Inside a transceiver, a fibre ferrule must stay pressed against a plastic lens block with 7.8 to 11.8 N, and come off again for rework. Taking the block's front face and the board's top as datums, a V-groove 8.2 mm wide in that face seats a rounded knee 0.4 deep at 1.9 up, and the ferrule's rear face, 7 wide and 3 high about the same height, lies 15.7 back. A fibre boot of 3.6 × 1.2 mm sticks out of the middle of that rear face, the block and ferrule reach 3.4 up, and the housing's roof is at 4.35. The need is 100,000 a year, at up to 70 °C.

A force of about 10 N in so little height suits a bent spring strip: stainless 301, 0.2 mm thick and 8 wide, stamped and formed in a progressive die. It goes over block and ferrule like a staple, its top at 4.2 mm, under the roof.

Each jaw turns in to a rounded knee at 1.9 mm, level with the fibres, so it pushes along their axis without tipping the ferrule. Below the knee the jaw flares out again. That flare leads the clip on and gives a lip to lift it by.

The free knees are 14.5 mm apart, 0.8 less than the parts between them. The clip gives about 12 N per mm of opening, so it presses with the 9.6 N I aim at, still to be tested. Knees only 0.1 mm closer than the parts would press with 1.2 N, far short of 7.8.

To bring the knees in, each free jaw leans inwards by 10° from its corner, and stands upright once the parts have opened it. If the whole jaw sat further in, it would meet the block's upper edge. Opening the jaws also pulls the middle of the top down by about 0.7 mm, which would make a flat top sag and the clip stiffer. So the free top is raised by 0.5 mm between two shallow kinks, and comes down to the 4.2 mm when the clip is fitted.

The rear jaw is forked by a 3.8 mm slot round the boot. The slot has 0.6 mm corner radii and ends just below the top bend, which keeps its full width.

The model, in FreeCAD:

```python
"""Ferrule clip. Presses the ferrule on to the lens block; the rear jaw is forked round its boot.

x runs back from a point 5 behind the block's front face, z up from the board's top.
"""

import FreeCAD as App
import Part
from FreeCAD import Vector
from math import cos, hypot, radians, tan

PLAY = 0.1
BEAM_Z = 1.9
MT_L = 8
MT_BOOT = (2, 3.6, 1.2)
LENS_FRONT = -5
LENS_BACK = 2.7
DETENT = 0.4
CLIP_T, CLIP_R, CLIP_W, CLIP_Z = 0.2, 0.8, 8, 4.1
CLIP_FORK_Z, CLIP_FORK_R, CLIP_GAP = 3.1, 0.6, MT_BOOT[1] + 2 * PLAY  # the fork ends under the corner, which keeps its full width
CLIP_SLOPE, CLIP_BEAD, CLIP_LIP = 40, 0.75, 1.25
CLIP_PINCH = 0.8  # how far the parts open the free knees
CLIP_KINK_X, CLIP_RISE = 4, 0.5  # the free top rises from each corner to a kink, and comes down as the jaws open


def bent_strip(line, thickness, radius, width):
    """Strip along a middle line, with bends of that inside radius."""
    def side(direction):
        """Step from the middle line to the strip's left side."""
        d = Vector(direction).normalize()
        return Vector(-d.z, 0, d.x) * (thickness / 2)

    points = [Vector(x, width / 2, z) for x, z in line]
    bend = radius + thickness / 2
    start = points[0] + side(points[1] - points[0])
    edges = []

    # up one side of the strip, then back along the other
    for path in (points, points[::-1]):
        for a, b, c in zip(path, path[1:], path[2:]):
            u, v = (b - a).normalize(), (c - b).normalize()
            reach = bend * tan(u.getAngle(v) / 2)
            middle = b + (v - u).normalize() * (hypot(bend, reach) - bend)
            p0 = b - u * reach + side(u)
            p1 = middle + side(u + v)
            p2 = b + v * reach + side(v)
            edges += [Part.LineSegment(start, p0).toShape(), Part.Arc(p0, p1, p2).toShape()]
            start = p2
        end = side(path[-1] - path[-2])
        p0, p1 = path[-1] + end, path[-1] - end
        edges += [Part.LineSegment(start, p0).toShape(), Part.LineSegment(p0, p1).toShape()]
        start = p1

    return Part.Face(Part.Wire(edges)).extrude(Vector(0, -width, 0))


def clip_line():
    """Middle line of the free clip: each jaw drops, turns in to a knee at the fibres' height and flares out again."""
    line, slope = [], radians(CLIP_SLOPE)
    lean = CLIP_PINCH / 2 / (CLIP_Z - BEAM_Z)
    for face, out in ((LENS_FRONT + DETENT, -1), (LENS_BACK + MT_L, 1)):
        knee = face + out * (CLIP_R + CLIP_T - (CLIP_R + CLIP_T / 2) / cos(slope))
        corner = knee + out * CLIP_BEAD
        # the jaw as fitted, upright
        jaw = [(knee + out * CLIP_LIP, BEAM_Z - CLIP_LIP / tan(slope)), (knee, BEAM_Z),
               (corner, BEAM_Z + CLIP_BEAD / tan(slope)), (corner, CLIP_Z)]
        # the free jaw, turned inwards about its corner
        jaw = [(corner + (x - corner - out * lean * (CLIP_Z - z)) / hypot(1, lean),
                CLIP_Z - (CLIP_Z - z + out * lean * (x - corner)) / hypot(1, lean)) for x, z in jaw]
        line += [*jaw, (corner - out * CLIP_KINK_X, CLIP_Z + CLIP_RISE)][::-out]
    return line


fork = Part.makeBox(2 * MT_L, CLIP_GAP, 2 * CLIP_FORK_Z, Vector(LENS_BACK, -CLIP_GAP / 2, -CLIP_FORK_Z))
fork = fork.makeFillet(CLIP_FORK_R, [e for e in fork.Edges if e.BoundBox.XLength > MT_L])

clip = bent_strip(clip_line(), CLIP_T, CLIP_R, CLIP_W).cut(fork)

result = clip
Part.show(result)
```
